A saddle carries a hanging robot along a beam. It is a welded box: a back plate on the rails, a front plate to which the robot's post is bolted, two side walls and two lids. Design the side wall.

Depth is from the back plate's face, height from the saddle's middle.

- The front plate's inner face is at 660 mm depth. Both plates are 960 mm high.
- The lids are 12 mm thick and meet the wall's inner face at heights of ±450 to 462 mm.
- A motor, 130 mm square, lies at 170 to 400 mm depth, 29 mm above the middle. It is drawn 70 mm forward, then out sideways.
- An oil pump stands on the lower lid. Its screws, at 110 and 190 mm depth, are reached from the side.
- Post and robot weigh 670 kg together.
- When the arm reaches out along the beam, its shoulder drive twists the saddle with up to 2.7 kN m. The middles of the two walls are 288 mm apart.

80 a year.

The wall has to carry the post and still let a fitter reach the motor and the pump. That makes it a frame rather than a plate.

It is laser-cut S355, 12 mm thick, 660 × 940 mm. The height stops 10 mm short of the plates at top and bottom, which leaves room for the weld.

The window is 480 × 780 mm with 30 mm corners. It opens from 90 to 570 mm depth, so the motor passes after its 70 mm forward move. Its lower edge is 60 mm above the lid, and the pump's screws lie within its depth.

Under the weight alone each wall carries 3.3 kN, half of it in each 80 mm band above and below the window. Over half the window's length that is 1.65 kN × 240 mm = 0.4 kN m, or 31 N/mm² of bending. The arm's twist adds up to 2.7 kN m / 288 mm = 9.4 kN to one wall, if the lids take none of it. At 12.7 kN the bending is 119 N/mm², a third of what S355 bears before it yields. The lids stiffen both bands.

CAD program (CadQuery, mm):

```python
"""Saddle side. The origin is the wall's middle, 330 mm from the back plate's face; x runs along the depth, y is the height."""

import cadquery as cq

size = (760, 960)
deep = 660
side_thick = 12
window = (480, 780)

opening = cq.Workplane("XY").rect(*window).extrude(side_thick).edges("|Z").fillet(30)
side = cq.Workplane("XY").rect(deep, size[1] - 20).extrude(side_thick).cut(opening)

result = side
```
